- Hides and shields the pump head of a salon chair's column, in full view.
- Datum: top edge of the column's 78 mm bright sleeve, on the column's axis.
- Iron flange, 78.2 mm across, from 1 to 10 mm up; M4 threads in its rim at 5.5 mm, 25° to either side of straight back.
- Ram: 26.8 mm, axis 10 mm forward; its wiper reaches 74.5 mm up.
- Cross shaft: 20 mm, axis 38 mm forward and 41 mm up, sticking out 62 mm each side. It is fitted before the cover.
- Bearing block reaches 56 mm forward and 60 mm up. A moving arm 61 mm wide rises to 65 mm, and needs 10 mm more as the brake wears.
- Pedal legs, 82 mm apart inside, swing past from 12 mm up. The seat's hub comes down to 100 mm.
- Spray, hair dye, cleaners, knocks; no working load.
- 4,000 a year.

This shape, with a box nose over the shaft and a round body behind, suits an injection moulding, and 4,000 a year pays for the mould. ABS takes bright chrome well. The wall is an even 2 mm with 1° of draft.

The shaft is already in place, so each side has a 22 mm slot open to the rim, and the cover drops straight down. The lower band is 83 mm across and goes round the flange; its inner step rests on the flange's top. Above the band the body narrows to 79 mm, to pass between the pedal legs. Two 4.5 mm holes at the back take the screws.

The ceiling is 76 mm above the sleeve. That clears the wiper by 1.5 mm and leaves the arm nearly 11 mm for wear. A 28.5 mm hole lets the ram through without touching, and a raised lip, 1.5 mm high, keeps water lying on the top from running in.

The part in FreeCAD (millimetres):

```python
"""Cover, its rim at z = 0, which is 3 mm below the top edge of the sleeve; forward is -Y.

SHAFT_Z, SCREW_Z and COVER_Z, the rim's own height, count from the column's lower end.
"""

import FreeCAD as App
import Part
from FreeCAD import Vector
from math import radians, tan

EDGE = 0.5
RAM_Y = -10
SHAFT_Y = -38
SHAFT_Z = 232
COVER_Z, COVER_H, COVER_D, COVER_DRAFT, COVER_R = 188, 81, 79, 1, 3
BAND_D, BAND_H, LIP_D, LIP_H, COVER_HOLE = 83, 15, 32, 1.5, 28.5
NOSE_W, NOSE_Y, NOSE_H, NOSE_R, BLEND_R = 68.5, -60, 67, 4, 1.5
COVER_WALL, SLOT_W = 2, 22
SCREW_HOLE = 4.5
SCREW_Z = 196.5
SCREW_TURNS = (65, 115)


def fillet_top(shape, radius):
    """Round the edges of the highest face."""
    top = max(shape.Faces, key=lambda face: face.CenterOfMass.z)
    return shape.makeFillet(radius, top.Edges)


def drafted_round(radius, height):
    return Part.makeCone(radius, radius - height * tan(radians(COVER_DRAFT)), height)


def drafted_block(width, length, height, radius):
    """A block centred on the Z axis, its sides drafted and its upright corners rounded."""
    draft = height * tan(radians(COVER_DRAFT))
    # centres of the corners
    x, y = width / 2 - radius, length / 2 - radius
    across = Part.Face(Part.makePolygon([
        Vector(-width / 2, -y, 0),
        Vector(width / 2, -y, 0),
        Vector(width / 2 - draft, -y, height),
        Vector(-width / 2 + draft, -y, height),
        Vector(-width / 2, -y, 0),
    ])).extrude(Vector(0, 2 * y, 0))
    along = Part.Face(Part.makePolygon([
        Vector(-x, -length / 2, 0),
        Vector(-x, length / 2, 0),
        Vector(-x, length / 2 - draft, height),
        Vector(-x, -length / 2 + draft, height),
        Vector(-x, -length / 2, 0),
    ])).extrude(Vector(2 * x, 0, 0))
    corner = Part.makeCone(radius, radius - draft, height, Vector(0, 0, 0), Vector(0, 0, 1), 90)
    corners = [
        corner.rotated(Vector(0, 0, 0), Vector(0, 0, 1), turn).translated(Vector(cx, cy, 0))
        for turn, cx, cy in ((0, x, y), (90, -x, y), (180, -x, -y), (270, x, -y))
    ]
    return across.multiFuse([along] + corners).removeSplitter()


def cover_body(inset):
    """The cover's outside, or with its wall as inset the room in it."""
    body = drafted_round(
        COVER_D / 2 - inset + BAND_H * tan(radians(COVER_DRAFT)), COVER_H - inset
    )
    body = fillet_top(body, COVER_R - inset)
    nose = drafted_block(
        NOSE_W - 2 * inset, -NOSE_Y - 2 * inset, NOSE_H - inset, NOSE_R - inset
    )
    nose = fillet_top(nose, COVER_R - inset).translated(Vector(0, NOSE_Y / 2, 0))
    body = body.fuse(nose).removeSplitter()
    # the seam where the nose runs into the round body
    seam = [
        edge for edge in body.Edges
        if -COVER_D / 2 < edge.BoundBox.YMin <= edge.BoundBox.YMax < RAM_Y
    ]
    body = body.makeFillet(BLEND_R, seam)
    band = drafted_round(BAND_D / 2 - inset, BAND_H - inset)
    if not inset:
        band = fillet_top(band, BLEND_R)
    return body.fuse(band).removeSplitter()


def cover_as_moulded():
    lip = Part.makeCylinder(LIP_D / 2, LIP_H, Vector(0, RAM_Y, COVER_H))
    ram_hole = Part.makeCylinder(COVER_HOLE / 2, COVER_H + LIP_H + 2, Vector(0, RAM_Y, -1))

    # slots that drop over the shaft
    shaft_h = SHAFT_Z - COVER_Z
    foot = SLOT_W / 2 + shaft_h * tan(radians(1))
    foot_front = Vector(-NOSE_W, SHAFT_Y - foot, 0)
    foot_back = Vector(-NOSE_W, SHAFT_Y + foot, 0)
    arc_back = Vector(-NOSE_W, SHAFT_Y + SLOT_W / 2, shaft_h)
    arc_top = Vector(-NOSE_W, SHAFT_Y, shaft_h + SLOT_W / 2)
    arc_front = Vector(-NOSE_W, SHAFT_Y - SLOT_W / 2, shaft_h)
    outline = Part.Wire([
        Part.LineSegment(foot_front, foot_back).toShape(),
        Part.LineSegment(foot_back, arc_back).toShape(),
        Part.Arc(arc_back, arc_top, arc_front).toShape(),
        Part.LineSegment(arc_front, foot_front).toShape(),
    ])
    slots = Part.Face(outline).extrude(Vector(2 * NOSE_W, 0, 0))

    outside = cover_body(0).fuse(lip).removeSplitter()
    outside = fillet_top(outside, LIP_H - EDGE)
    return outside.cut(cover_body(COVER_WALL)).cut(ram_hole).cut(slots)


cover = cover_as_moulded()
screw_hole = Part.makeCylinder(
    SCREW_HOLE / 2,
    2 * COVER_WALL,
    Vector(BAND_D / 2 - 2 * COVER_WALL, 0, SCREW_Z - COVER_Z),
    Vector(1, 0, 0),
)
for turn in SCREW_TURNS:
    cover = cover.cut(screw_hole.rotated(Vector(0, 0, 0), Vector(0, 0, 1), turn))

result = cover.removeSplitter()
Part.show(result)
```
